Design the plate that closes the foot of each post on a welded robot stand. There are four posts, so 2,400 a year.

Take the levelling foot's M16 stud as the datum. It comes up from below into your plate, and must be free to pass on into the post when the foot is screwed in. The post is 75 x 75 x 4 mm steel tube, and its axis lies 20.5 mm outward of the stud in both directions. Two 75 mm rails meet the post's inner faces, with their undersides level with its end.

Under your plate sits a 12 mm foot plate that must come off for repair. It has four 9 mm holes on a 74 mm square round the stud, for M8 x 20 bolts from below. The bolts must not reach the rails.

With the loaded arm leaning over one corner, that foot may carry 1.8 kN. Nothing may stand past the post's outer faces. Indoor hall.

The stud comes up inside the post's outline, 15 mm from the middle of its two nearest walls. Even if one wall took the whole load, 1.8 kN x 15 mm is only 27 N m. Across the stud hole 92 mm of the 110 mm width is left, so 10 mm of S235 sees about 18 MPa.

S235 welds readily to the post. The square is laser cut with its central 18 mm hole, which clears the M16 stud. The four M8 holes are then drilled and tapped through. An M8 x 20 bolt has 8 mm left after the foot plate, so it ends 2 mm inside the top face and never touches a rail.

At 110 mm square, centred on the stud, the plate stops 3 mm short of the post's outer faces. The walls there are only 4 mm thick, so a 106 mm square misses both by 1 mm: a slit stays open, and the weld bead has no seat. The 110 mm square laps 1 mm under both walls, and the bead lies in the 3 mm step that is left, inside the stand's outline. The corners are rounded to 5 mm, and the plate is painted with the finished frame.

The model, in CadQuery:

```python
"""Corner plate."""

import cadquery as cq

CLEARANCE = {2: 2.4, 3: 3.4, 4: 4.5, 5: 5.5, 6: 6.6, 8: 9, 10: 11, 16: 18}
CORNER_PLATE = 110  # laps 1 mm under the post's outer walls, and leaves a 3 mm step for the weld
CORNER_T = 10
FOOT_BOLTS = 74

result = (
    cq.Workplane("XY")
    .rect(CORNER_PLATE, CORNER_PLATE)
    .extrude(CORNER_T)
    .edges("|Z")
    .fillet(5)
    .faces(">Z")
    .workplane(origin=(0, 0, CORNER_T))
    .hole(CLEARANCE[16])
    .faces(">Z")
    .workplane(origin=(0, 0, CORNER_T))
    .rarray(FOOT_BOLTS, FOOT_BOLTS, 2, 2)
    .hole(8)
)
```
